The fork is the frame of a crawler's camera head. It rolls with a spindle behind it and lets the camera tilt between its arms. Origin: the tilt axis, on the middle plane.

- Camera block: 58 mm wide, sweeping a 43.5 mm radius.
- Pivots: 12 mm across, each with an X-ring (1.78 mm section) and then a 10 × 19 × 5 bearing that starts 34 mm out.
- Spindle: its flange meets the fork 83 mm back, with a 26 mm pilot 5 mm long and six M3 screws on a 36 mm circle.
- Tilt motor: 22 mm across, 65 mm long, parallel to the tilt axis, 61 mm back and 13 mm down. Its gears run in the left arm.
- Circuit board, 36 × 48 mm: in the right arm.
- Covers, 4 mm thick, close both arms.
- Gas valve: M8 × 1, in the top, 62 mm back on the middle plane.
- Tilt: 90° each way. A 3 mm pin on the tilt gear, 14 mm from the axis, runs in a slot in the left arm and stops the camera just beyond that.

With its covers, the head must roll inside a 64 mm radius. Gas inside reaches 1.5 bar; outside is sewage at 10 m. Volume: 200 a year.

Both pivot seats must lie on one line and the whole must hold gas, so I mill the fork from one block of 6061-T6 and anodise it. It is 115 mm long, 94 mm wide and 68 mm high. With covers and their rounded edges its corners sweep about 60 mm.

The slot is 60 mm wide and ends 45 mm behind the axis, which leaves the camera 1 mm at each side and 1.5 mm behind.

Each arm is 17 mm thick. A pocket 8 mm deep from outside takes gears or board, and the 9 mm web left at the pivots is just the bearing's 5 mm plus 4 mm for the X-ring's groove. A 9 mm rim round the pocket carries the cover's seal and its screws.

The motor lies across the base in a room 26 mm long, with 3 mm of wall towards the slot. The rear wall is 9 mm thick, so the spindle's screws end in blind threads and can't leak.

CAD program (CadQuery, mm):

```python
"""Fork."""

import math
import cadquery as cq

TILT_X = -291
TILT_RANGE = 90
SIDES = (-1, 1)
PITCH = {2: 0.4, 2.5: 0.45, 3: 0.5, 4: 0.7, 8: 1, 16: 1.5, 28: 1}
LEAD = 0.5  # lead-in chamfers
BEARING_FIT = 0.01
RING_GROOVE = 2
RING_DEPTH = 1.15
NOSE = -161
NECK_L = 47
SPINDLE_PCD = 36
PILOT_D = 26
FINE_MODULE = 0.8
PINION_TEETH = 17
SERVO_BOSS = 12
SERVO_PCD = 17
SERVO_SEAT = SERVO_BOSS + 0.1
FORK_FRONT, FORK_BACK, FORK_TOP, FORK_HALF, FORK_R, FORK_BACK_R = -32, NOSE - NECK_L - TILT_X, 34, 47, 14, 3.5
SLOT_HALF, SLOT_BACK, SLOT_EDGE = 30, 45, 2
SLOT_R = 4.5  # inside corners
CHEEK_INSET = 3.5
CHEEK_SCREWS = [spot for s in SIDES for spot in ((FORK_FRONT + CHEEK_INSET, s * 12.5), (9, s * (FORK_TOP - CHEEK_INSET)), (62, s * (FORK_TOP - CHEEK_INSET)), (FORK_BACK - CHEEK_INSET, s * 14))]
CHEEK_FLOOR, CHEEK_RIM, CHEEK_SEAL = 39, 9, 6.6
BASE_ROOM_X, BASE_ROOM_R, TILT_FACE, TILT_RECESS = (48, FORK_BACK - CHEEK_RIM), 11, 34, (23, 36.5)
RELIEFS, RELIEF_Y = ((12.5, 53, -16.5, 16.5, 4.5), (20, 39, -24.5, 24.5, 4.5)), 33  # the head board lies on its corners only
VALVE_X = 62
TILT_BEARING, TILT_BEARING_Y = (10, 19, 5), 34  # 6800
RETAINERS, RETAINER_TAP = [(0, s * 12.5) for s in SIDES], 5  # two screws hold the right bearing, and with it the hollow trunnion
PIVOT_BORE = 12.2
X_GROOVE_D = 15.2
X_GROOVE_W = 2
X_RING_Y = 32
TILT_TEETH = 50
TILT_IDLER_TEETH = 45
TILT_MOTOR = (61, -13)
TILT_PIN_D = 4
TILT_PIN_Y = 34
STOP_R = 14
STOP_SLOT = 4
STOP_ANGLE = TILT_RANGE + 3
STOP_FLOOR = 36
HEAD_HOLES = [(x, s * 20.5) for x in (16, 43) for s in SIDES]


def polar(radius, angle):
    return radius * math.cos(math.radians(angle)), radius * math.sin(math.radians(angle))


def bolt_circle(d, count, start=0, centre=(0, 0)):
    return [(centre[0] + a, centre[1] + b) for a, b in (polar(d / 2, start + k * 360 / count) for k in range(count))]


def level(axis, at):
    """The plane across an axis, whose own two coordinates are the piece's other two, in order."""
    plane = {"X": "YZ", "Y": "XZ", "Z": "XY"}[axis]
    return cq.Workplane(plane, origin=tuple(at * (axis == name) for name in "XYZ"))


def panel(start, end, a0, a1, b0, b1, radius):
    """A rounded rectangular block between two levels of Y."""
    return (
        level("Y", start)
        .center((a0 + a1) / 2, (b0 + b1) / 2)
        .rect(a1 - a0, b1 - b0)
        .extrude(start - end)
        .edges("|Y")
        .fillet(radius)
    )


def border(start, end, a0, a1, b0, b1, radius, width):
    """A closed strip along a rounded rectangle: the groove of a seal."""
    w = width / 2
    outer = panel(start, end, a0 - w, a1 + w, b0 - w, b1 + w, radius + w)
    return outer.cut(panel(start, end, a0 + w, a1 - w, b0 + w, b1 - w, radius - w))


def holes(axis, start, end, d, spots=((0, 0),)):
    depth = start - end if axis == "Y" else end - start  # the XZ plane faces -Y
    return level(axis, start).pushPoints(spots).circle(d / 2).extrude(depth)


def tapped(axis, start, end, size, spots):
    """Blind threads, with the tap drill two pitches deeper."""
    pitch = PITCH[size]
    drill_end = end + math.copysign(2 * pitch, end - start)
    return holes(axis, start, end, size, spots).union(holes(axis, end, drill_end, size - pitch, spots))


def seat(axis, start, end, d):
    """Bores with a lead-in."""
    way = math.copysign(1, end - start)
    lead_in = cq.Solid.makeCone(
        d / 2 + LEAD,
        d / 2,
        LEAD,
        level(axis, start).plane.origin,
        cq.Vector(*[way * (axis == name) for name in "XYZ"]),
    )
    return holes(axis, start + way * LEAD, end, d).union(cq.Workplane(obj=lead_in))


def fork_inset(by):
    return FORK_FRONT + by, FORK_BACK - by, by - FORK_TOP, FORK_TOP - by, FORK_R - by


def stop_slot(start, end):
    inner, outer = STOP_R - STOP_SLOT / 2, STOP_R + STOP_SLOT / 2
    first, last = 180 - STOP_ANGLE, 180 + STOP_ANGLE
    return (
        level("Y", start)
        .moveTo(*polar(outer, first))
        .threePointArc((-outer, 0), polar(outer, last))
        .tangentArcPoint(polar(inner, last), relative=False)
        .threePointArc((-inner, 0), polar(inner, first))
        .tangentArcPoint(polar(outer, first), relative=False)
        .close()
        .extrude(start - end)
    )


def tilt_idler_place():
    """The idler lies where it meshes with both the wheel and the pinion."""
    wheel, pinion = (FINE_MODULE * (TILT_IDLER_TEETH + teeth) / 2 for teeth in (TILT_TEETH, PINION_TEETH))
    span = math.hypot(*TILT_MOTOR)
    return polar(wheel, math.degrees(math.atan2(TILT_MOTOR[1], TILT_MOTOR[0]) + math.acos((wheel**2 + span**2 - pinion**2) / (2 * wheel * span))))


TILT_IDLER = tilt_idler_place()
TILT_MOTOR_SCREWS = bolt_circle(SERVO_PCD, 4, 45, TILT_MOTOR)
BASE_ROOM = (*BASE_ROOM_X, CHEEK_RIM - FORK_TOP, FORK_TOP - CHEEK_RIM, BASE_ROOM_R)
FORK_TAPS = bolt_circle(SPINDLE_PCD, 6)
CHEEK_TAP, FORK_TAP, BOARD_TAP = 5.5, 5.8, 5.3
PILOT_END, VALVE_END = BASE_ROOM_X[1] - 1, FORK_TOP - CHEEK_RIM - 2  # both open into the motor room

SLOT_FRONT = FORK_FRONT - 10
slot = (
    cq.Workplane(origin=((SLOT_FRONT + SLOT_BACK) / 2, 0, 0))
    .box(SLOT_BACK - SLOT_FRONT, 2 * SLOT_HALF, 2 * FORK_TOP)
    .edges("|Z and >X")
    .fillet(SLOT_R)
)


def on_slot_rim(edge):
    c = edge.Center()
    return (
        abs(c.y) < SLOT_HALF + 0.1
        and c.x < SLOT_BACK + 0.1
        and (c.x < FORK_FRONT + FORK_R or abs(c.z) > FORK_TOP - 0.1)
    )


fork = (
    cq.Workplane(origin=((FORK_FRONT + FORK_BACK) / 2, 0, 0))
    .box(FORK_BACK - FORK_FRONT, 2 * FORK_HALF, 2 * FORK_TOP)
    .edges("|Y and <X")
    .fillet(FORK_R)
    .edges("|Y and >X")
    .fillet(FORK_BACK_R)
    .cut(slot)
)
fork = fork.edges().filter(on_slot_rim).chamfer(SLOT_EDGE)

for s in SIDES:
    fork = (
        fork.cut(panel(s * FORK_HALF, s * CHEEK_FLOOR, *fork_inset(CHEEK_RIM)))
        .cut(border(s * FORK_HALF, s * (FORK_HALF - RING_DEPTH), *fork_inset(CHEEK_SEAL), RING_GROOVE))
        .cut(tapped("Y", s * FORK_HALF, s * (FORK_HALF - CHEEK_TAP), 2, CHEEK_SCREWS))
        .cut(seat("Y", s * CHEEK_FLOOR, s * TILT_BEARING_Y, TILT_BEARING[1] - BEARING_FIT))
        .cut(seat("Y", s * TILT_BEARING_Y, s * SLOT_HALF, PIVOT_BORE))
        .cut(holes("Y", s * (X_RING_Y + X_GROOVE_W / 2), s * (X_RING_Y - X_GROOVE_W / 2), X_GROOVE_D))
    )

fork = fork.cut(panel(CHEEK_FLOOR, -TILT_FACE, *BASE_ROOM))
for relief in RELIEFS:
    fork = fork.cut(panel(CHEEK_FLOOR, RELIEF_Y, *relief))

fork = (
    fork.cut(tapped("Y", CHEEK_FLOOR, CHEEK_FLOOR - BOARD_TAP, 2.5, HEAD_HOLES))
    .cut(tapped("Y", CHEEK_FLOOR, CHEEK_FLOOR - RETAINER_TAP, 3, RETAINERS))
    .cut(holes("Y", -CHEEK_FLOOR, -TILT_RECESS[1], TILT_RECESS[0], [TILT_MOTOR]))
    .cut(holes("Y", -CHEEK_FLOOR, -TILT_FACE, SERVO_SEAT, [TILT_MOTOR]))
    .cut(holes("Y", -CHEEK_FLOOR, -TILT_FACE, 2.7, TILT_MOTOR_SCREWS))
    .cut(holes("Y", -CHEEK_FLOOR, -TILT_PIN_Y, TILT_PIN_D, [TILT_IDLER]))
    .cut(stop_slot(-CHEEK_FLOOR, -STOP_FLOOR))
    .cut(seat("X", FORK_BACK, PILOT_END, PILOT_D))
    .cut(tapped("X", FORK_BACK, FORK_BACK - FORK_TAP, 3, FORK_TAPS))
    .cut(holes("Z", FORK_TOP, VALVE_END, 8, [(VALVE_X, 0)]))  # M8 x 1
)

result = fork
```
